Closes the open end of a small piezo actuator's housing and brings its supply lead in. Datum: the housing's rim on the screw axis, x toward the tail, z into the housing.
- Housing: 14.8 mm wide, round at the nose about the axis, tail at x 23.8 with its two corners rounded to 3.3 mm outside, walls 1.2 mm. The two are bonded and must line up.
- Fixed nut: 12 mm shoulder at z −2.2, with an 8.95 mm spigot reaching z 1.4, bonded in.
- A spring inside begins at z 1.95.
- Lead: flat jacket, 4.5 × 2.3 mm, leaving sideways toward −y. Its joint with two thin wires from inside carries 120 V and must be buried in poured resin, which also anchors the jacket.
- The clamp that holds the actuator begins at z −7.4, below the cover.
- Quantity 1,200 a year; wiped with isopropanol.

The cover locates two bonded parts and serves as the mould for its own potting. It is milled from 6061 and anodised.

The plate is 0.8 mm thick at the rim. A 1.5 mm lip enters the housing with 0.05 mm of play a side, which lines the two up and stays 0.45 mm below the spring. A round seat 1.4 mm thick under the plate brings the cover down to the nut's shoulder, and the 9.0 mm bore takes the spigot with room for adhesive.

For the lead, a 9.8 mm boss stands under the tail at x 13.9. It ends at z −5.8, 1.6 mm short of the clamp's face. Its 7.8 mm well opens toward the housing, so resin can be poured with the cover lying boss down. The floor and the wall are 1 mm thick.

A 5.8 × 3.2 mm port in the boss's side leaves about 0.5 mm of resin all round the jacket. It is taped shut for the pour.

The model, in build123d:

```python
"""Cover."""

from build123d import *

EDGE = 0.3
COVER_BORE = 9
CASE_W = 14.8
CASE_TAIL = 23.8
CASE_R = 3.3
WALL = 1.2
COVER_T, SEAT_D, SEAT_H, BOSS_X, BOSS_D, BOSS_H = 0.8, 13.6, 1.4, 13.9, 9.8, 5
LIP_H, LIP_PLAY, WELL_D, WELL_FLOOR = 1.5, 0.05, 7.8, -4.8
PORT_W, PORT_H, PORT_Z = 5.8, 3.2, -3.1


def facing(point, way):
    return Plane(origin=point, z_dir=way).location


UP = (0, 0, 1)
HANGING = (Align.CENTER, Align.CENTER, Align.MAX)


def drill(points, way, d, depth):
    with Locations(*[facing(p, way) for p in points]):
        Cylinder(d / 2, depth, align=HANGING, mode=Mode.SUBTRACT)


def case_outline(inset=0):
    with BuildSketch() as outline:
        Rectangle(CASE_TAIL - inset, CASE_W - 2 * inset, align=(Align.MIN, Align.CENTER))
        fillet(outline.vertices().group_by(Axis.X)[-1], CASE_R - inset)
        Circle(CASE_W / 2 - inset)
    return outline.sketch


plate, lip = case_outline(), case_outline(WALL + LIP_PLAY)
with BuildPart() as p:
    extrude(plate, amount=-COVER_T)
    extrude(lip, amount=LIP_H)
    with Locations((0, 0, -COVER_T)):
        Cylinder(SEAT_D / 2, SEAT_H, align=HANGING)
    with Locations((BOSS_X, 0, -COVER_T)):
        Cylinder(BOSS_D / 2, BOSS_H, align=HANGING)
    chamfer(p.edges().group_by(Axis.Z)[0], EDGE)
    Hole(COVER_BORE / 2)
    drill([(BOSS_X, 0, LIP_H)], UP, WELL_D, LIP_H - WELL_FLOOR)
    with BuildSketch(Plane.XZ):
        with Locations((BOSS_X, PORT_Z)):
            SlotOverall(PORT_W, PORT_H)
    extrude(amount=BOSS_D, mode=Mode.SUBTRACT)

result = p.part
```
